The cables of a robot arm end at a plug connector behind its base. This part holds that connector and encloses the wiring. Datum: the robot's vertical axis at floor level; x rearward, z up.

- It stands on the base's foot at z = 28, which ends at x = 500. M6 threads at x = 395 and 445, y = ±150; an earth thread M6 at (420, 110).
- Seven leads arrive from a duct ending at x = 345, through a split grommet made for a 124 × 65 mm hole, centred at z = 78.5.
- Connector on the rear: cut-out 112 × 36 mm, centred at z = 84, four M4 screws at ±65 and ±16 mm from its centre. It takes the push and pull of plugging.
- Flat end plates, welded on, close it at y = ±182.
- A hood covers the top: underside at z = 155 over 2 mm of squeezed foam, six M4 screws at x = 359 and 481, y = 0 and ±150.
- 300 a year.

Floor, two walls and a rim for the foam can all come from one blank. The part is a channel 364 mm long, laser-cut from 2 mm DC01 and bent four times: two walls up and two lips in. Steel welds easily to the end plates and takes paint.

The front wall stands at x = 347, 2 mm behind the duct, and the rear wall at x = 493, inside the foot's edge. The top is at z = 153, which leaves the foam its 2 mm.

The lips are 20 mm wide. They carry the foam and the hood's nuts, and they stiffen the walls against plugging. Between them a 106 mm opening gives room to wire the connector and drive the floor screws.

Sheet of 2 mm is too thin for a good M4 thread, so the hood's and connector's holes are 5.4 mm, for pressed-in nuts. Five clearance holes in the floor take the M6 fixing and earth screws.

CAD program (build123d, mm):

```python
"""Connector box."""

import math
from typing import NamedTuple
from build123d import *

PITCH = {3: 0.5, 4: 0.7, 5: 0.8, 6: 1, 8: 1.25, 10: 1.5, 12: 1.75, 16: 2, 17: 1, 18: 1.5, 23: 1, 30: 1.5, 36: 1.5, 40: 1.5}
CLEARANCE = {3: 3.4, 4: 4.5, 5: 5.5, 6: 6.6, 8: 9, 10: 11, 12: 13.5, 16: 17.5, 20: 22}
X, Y, Z = Vector(1, 0, 0), Vector(0, 1, 0), Vector(0, 0, 1)


def facing(way, x=0, y=0, z=0):
    """The plane through a point that looks along way."""
    return Plane((x, y, z), x_dir=Y if abs(way.X) > 0.99 else (X - way * way.X).normalized(), z_dir=way)


def rounded_corners(points):
    """For each corner (u, v) or (u, v, radius): where its rounding starts, its middle, and where it ends."""
    out = []
    for before, here, after in zip(points[-1:] + points[:-1], points, points[1:] + points[:1]):
        corner, radius = Vector(*here[:2]), here[2] if len(here) > 2 else 0
        a, b = (Vector(*before[:2]) - corner).normalized(), (Vector(*after[:2]) - corner).normalized()
        half = math.radians(a.get_angle(b)) / 2
        leg = radius / math.tan(half)
        out.append((corner + a * leg, corner + (a + b).normalized() * (radius / math.sin(half) - radius) if radius else None, corner + b * leg))
    return out


def outline(points, on=Plane.XY):
    """A sketch of straight sides and rounded corners."""
    corners, edges = rounded_corners(list(points)), []
    for (start, middle, end), following in zip(corners, corners[1:] + corners[:1]):
        if middle is not None:
            edges.append(Edge.make_three_point_arc(start, middle, end))
        if (following[0] - end).length > 1e-6:
            edges.append(Edge.make_line(end, following[0]))
    return on * Face(Wire(edges))


def oblong(u0, u1, v0, v1, radius=0):
    return [(u0, v0, radius), (u1, v0, radius), (u1, v1, radius), (u0, v1, radius)]


def inset(points, by):
    """An anticlockwise outline, moved inward."""
    out = []
    for before, here, after in zip(points[-1:] + points[:-1], points, points[1:] + points[:1]):
        corner, radius = Vector(*here[:2]), here[2] if len(here) > 2 else 0
        a, b = Z.cross((corner - Vector(*before[:2])).normalized()), Z.cross((Vector(*after[:2]) - corner).normalized())
        moved = corner + (a + b) * (by / (1 + a.dot(b)))
        out.append((moved.X, moved.Y, max(radius - math.copysign(by, a.cross(b).Z) * math.copysign(1, by), 0) if radius else 0))
    return out


def pad(points, on, height, draft=0, both=False, mode=Mode.ADD):
    """Extrudes an anticlockwise outline from a plane, with draft if it is cast."""
    if not draft:
        return extrude(outline(points, on), height, dir=on.z_dir, both=both, mode=mode)
    top = inset(points, abs(height) * math.tan(math.radians(draft)))
    sections = [outline(top, on.offset(-height))] * both + [outline(points, on), outline(top, on.offset(height))]
    return loft(sections, ruled=True, mode=mode)


class Holes(NamedTuple):
    """Like holes, drilled into a face that looks along way."""
    way: Vector
    spots: list
    d: float
    depth: float
    kind: str = "drilled"  # or tapped, reamed
    through: bool = True
    counterbore: tuple = ()  # across, deep
    countersink: float = 0
    above: float = 0  # metal that may stand over the spots
    onward: float = None  # drilled on so far past the thread or the reamer
    fine: float = 0  # the pitch of a fine thread

    @property
    def pitch(self):
        return self.fine or PITCH[self.d] if self.kind == "tapped" else 0

    @property
    def core(self):
        return {"tapped": round((self.d - self.pitch) * 10 + 0.1) / 10, "reamed": self.d - 0.2}.get(self.kind, self.d)

    @property
    def drilled(self):
        usual = 0 if self.through else {"tapped": 3 * self.pitch, "reamed": 1.5}.get(self.kind, 0)
        return self.depth + (usual if self.onward is None else self.onward)

    def section(self):
        mouth = [(self.d / 2, self.above)]
        if self.counterbore:
            mouth = [(self.counterbore[0] / 2, self.above), (self.counterbore[0] / 2, -self.counterbore[1]), (self.d / 2, -self.counterbore[1])]
        if self.countersink:
            mouth = [(self.countersink / 2, 0), (self.d / 2, (self.d - self.countersink) / 2)]
        if self.through:
            return [(0, self.above), *mouth, (self.d / 2, -self.depth), (0, -self.depth)]
        step = [(self.core / 2, -self.depth), (self.core / 2, -self.drilled)] if self.drilled > self.depth else []
        return [(0, self.above), *mouth, (self.d / 2, -self.depth), *step, (0, -self.drilled - self.core / 2 * math.tan(math.radians(20)))]

    def seats(self):
        """Where the screws' heads bear."""
        return [facing(self.way, *(spot - self.way * (self.counterbore[1] if self.counterbore else 0))).location for spot in self.spots]

    def from_behind(self):
        return self._replace(way=-self.way, spots=[spot - self.way * self.depth for spot in self.spots])

    def threads(self):
        return [{"male": False, "d": self.d, "pitch": self.pitch, "from": list(spot), "to": list(spot - self.way * self.depth)} for spot in self.spots]


def clear(way, spots, size, depth, **more):
    return Holes(way, [Vector(s) for s in spots], CLEARANCE[size], depth, **more)


def drill(*groups):
    for holes in groups:
        tool = Solid.revolve(outline(holes.section(), Plane.XZ), 360, Axis.Z)
        add([facing(holes.way, *spot).location * tool for spot in holes.spots], mode=Mode.SUBTRACT)


FOOT_HIGH = 28
BOX_SCREWS, EARTH_AT = [(x, y) for x in (395, 445) for y in (-150, 150)], (420, 110)
SHEET = 2
BEND = 2
BOX_FRONT = 347
BOX_BACK = 493
BOX_WIDE = 182
BOX_TOP = 153
BOX_LIP = 20
BOX_WAY, CONNECTOR_CUT, CONNECTOR_UP = oblong(-62, 62, 46, 111, 10), (112, 36), 84  # Han 24B cut-out
CONNECTOR_SCREWS = [(y, CONNECTOR_UP + z) for y in (-65, 65) for z in (-16, 16)]
HOOD_SCREWS = [(x, y) for x in (BOX_FRONT + 12, BOX_BACK - 12) for y in (-150, 0, 150)]
CLINCH = 5.4  # the hole for an M4 self-clinching nut
BOX_NUTS = Holes(-Z, [Vector(x, y, BOX_TOP - SHEET) for x, y in HOOD_SCREWS], CLINCH, SHEET), Holes(-X, [Vector(BOX_BACK - SHEET, y, z) for y, z in CONNECTOR_SCREWS], CLINCH, SHEET)
BOX_HOLES, EARTH_HOLE = (clear(Z, [(x, y, FOOT_HIGH + SHEET) for x, y in spots], 6, SHEET) for spots in (BOX_SCREWS, [EARTH_AT]))

out, low, top, lips = BEND + SHEET, FOOT_HIGH, BOX_TOP, (BOX_FRONT + BOX_LIP, BOX_BACK - BOX_LIP)
with BuildPart() as box:
    pad([(lips[0], top), (BOX_FRONT, top, out), (BOX_FRONT, low, out), (BOX_BACK, low, out), (BOX_BACK, top, out), (lips[1], top), (lips[1], top - SHEET), (BOX_BACK - SHEET, top - SHEET, BEND),
         (BOX_BACK - SHEET, low + SHEET, BEND), (BOX_FRONT + SHEET, low + SHEET, BEND), (BOX_FRONT + SHEET, top - SHEET, BEND), (lips[0], top - SHEET)], Plane.XZ, BOX_WIDE, both=True)
    pad(BOX_WAY, Plane.YZ.offset(BOX_FRONT), SHEET, mode=Mode.SUBTRACT)
    wide, high = CONNECTOR_CUT
    pad(oblong(-wide / 2, wide / 2, CONNECTOR_UP - high / 2, CONNECTOR_UP + high / 2, 3), Plane.YZ.offset(BOX_BACK), -SHEET, mode=Mode.SUBTRACT)
    drill(BOX_HOLES, EARTH_HOLE, *BOX_NUTS)

result = box.part
```
